In a two-speed gearbox, a small electric actuator pushes a shift fork 35 mm to and fro. We need the rod between them. Datum is the cover's front face, rearward positive, with the fork in its forward position.

- The actuator's end, an M6 stud 10 mm long, stands at −38.
- Guides: a 12.7 mm bore through the cover, 0 to 25.4, with an O-ring of 12.5 × 1.8 at its mouth; and a 12.7 mm bore in the case wall, 116 to 126.
- The fork has a 12.7 mm bore from 48.5 to 58 and a set screw that bears on the rod.
- The rod must stay in both guides over the whole travel. A drum turns at 161.
- 500 N at the fork's jaw, 47 mm to the side; splashed with oil.
- 150 of them a year.

A plain round rod does the whole job, so I take bright C45 bar, face it, tap it and grind it. At 12.65 mm it slides in the 12.7 mm bores, and the ground surface spares the O-ring.

The length follows from both ends of the travel. The front end starts at −38 and stops at −3, so it never enters the seal. The rear end starts at 124, with 8 mm in the wall's bore, and stops at 159, 2 mm short of the drum. That makes 162 mm.

The fork pulls off-centre: 500 N × 47 mm = 23.5 N m. Even if one side of the rod took all of it, the stress would be 23,500 / 199 = 118 N/mm², which C45 bears unhardened. The front end has an M6 thread 13 mm deep for the stud. There is no flat or groove for the fork; its set screw holds at any point.

The part in FreeCAD (millimetres):

```python
"""Shift rail."""

import FreeCAD as App
import Part
from FreeCAD import Vector

LEAD_IN = 0.5
SHIFT_TRAVEL = 35
RAIL_D = 12.7
UP = Vector(0, 0, 1)

start = Vector(0, 0, -SHIFT_TRAVEL - 3)
rail = Part.makeCylinder((RAIL_D - 0.05) / 2, SHIFT_TRAVEL + 127, start, UP)
rims = [e for e in rail.Edges if isinstance(e.Curve, Part.Circle)]
rail = rail.makeChamfer(LEAD_IN, rims)

# A thread of that length, drilled three pitches deeper.
size, length, pitch = 6, 13, 1
radius = (size - pitch) / 2
depth = length + 3 * pitch

# Drilled holes with their points; threads stand at the major diameter.
thread = Part.makeCylinder(size / 2, length, start, UP)
drilling = Part.makeCylinder(radius, depth, start, UP)
point = Part.makeCone(radius, 0, 0.6 * radius, start + UP * depth, UP)

result = rail.cut(thread.fuse([drilling, point])).removeSplitter()
Part.show(result)
```
